Inside a transformer tank, this part joins a winding lead to the lower end of a bushing's copper rod and carries 1000 A in hot oil. With the end of the porcelain as datum, the rod ends 23 mm up inside a 72 mm bore and has 62 mm of M30 x 2 thread, but firing shifts the porcelain's end by up to 17 mm either way along the rod; a 15 mm nut, 46 mm across flats, locks against the part's upper face at 120 N·m. The lead's lug, 8 to 12 mm thick with a 17 mm hole, is held from below by an M16 x 40 bolt with a 4 mm washer at 80 N·m, and a spanner must hold the part between porcelain and lug; 3,000 a year.

A spanner has to hold it, so it is sawn from 46 mm hexagon brass bar, the size of the locking nut. The corners, 53 mm across, pass easily into the 72 mm bore.

At 80 mm long with 42 mm screwed on the rod, its seat stands 15 mm below the porcelain, room for the spanner. The socket is 50 mm deep with 46 mm of thread. The terminal can be set 20 mm lower for a long porcelain and still has 22 mm engaged.

The other 30 mm is tapped M16. The bolt enters 24 to 28 mm, depending on the lug, and never reaches the end. The hole runs right through, so the tinning bath drains. Tin keeps the contact resistance low on a seat of 1,360 mm², which the bolt's 25 kN presses at 18 MPa.

The model, in FreeCAD:

```python
"""Lower terminal. Its origin is the centre of the lug's seat, 15 mm below the end of the porcelain; z points up the rod."""

from math import cos, radians, sin, tan

import FreeCAD as App
import Part
from FreeCAD import Vector


def slope(degrees):
    return tan(radians(degrees))


TERMINAL_L, SOCKET_L, SOCKET_THREAD = 80, 50, 46
LUG_D = 16
ROD_D = 30
ROD_PITCH = 2
NUT_AF = 46


def nut_bevel(flats):
    """From the rim of a hexagon's face to beyond its corners."""
    return [(flats / 2 - 0.5, 0), (0.6 * flats, flats / 10 * slope(30))]


def make_nut(d, flats, height):
    corner_r = flats / 2 / cos(radians(30))
    corners = [Vector(corner_r * cos(radians(a)), corner_r * sin(radians(a)), 0) for a in range(0, 360, 60)]
    hexagon = Part.Face(Part.makePolygon(corners + corners[:1]))
    prism = hexagon.extrude(Vector(0, 0, height))

    bevel = nut_bevel(flats)
    profile = [(d / 2, 0), *bevel, *[(r, height - z) for r, z in reversed(bevel)], (d / 2, height)]
    points = [Vector(r, 0, z) for r, z in profile]
    section = Part.Face(Part.makePolygon(points + points[:1]))
    return prism.common(section.revolve(Vector(0, 0, 0), Vector(0, 0, 1), 360))


terminal = make_nut(LUG_D, NUT_AF, TERMINAL_L)
terminal = terminal.cut(Part.makeCylinder((ROD_D - ROD_PITCH) / 2, SOCKET_L, Vector(0, 0, TERMINAL_L - SOCKET_L)))
terminal = terminal.cut(Part.makeCylinder(ROD_D / 2, SOCKET_THREAD, Vector(0, 0, TERMINAL_L - SOCKET_THREAD)))

result = terminal
Part.show(result)
```
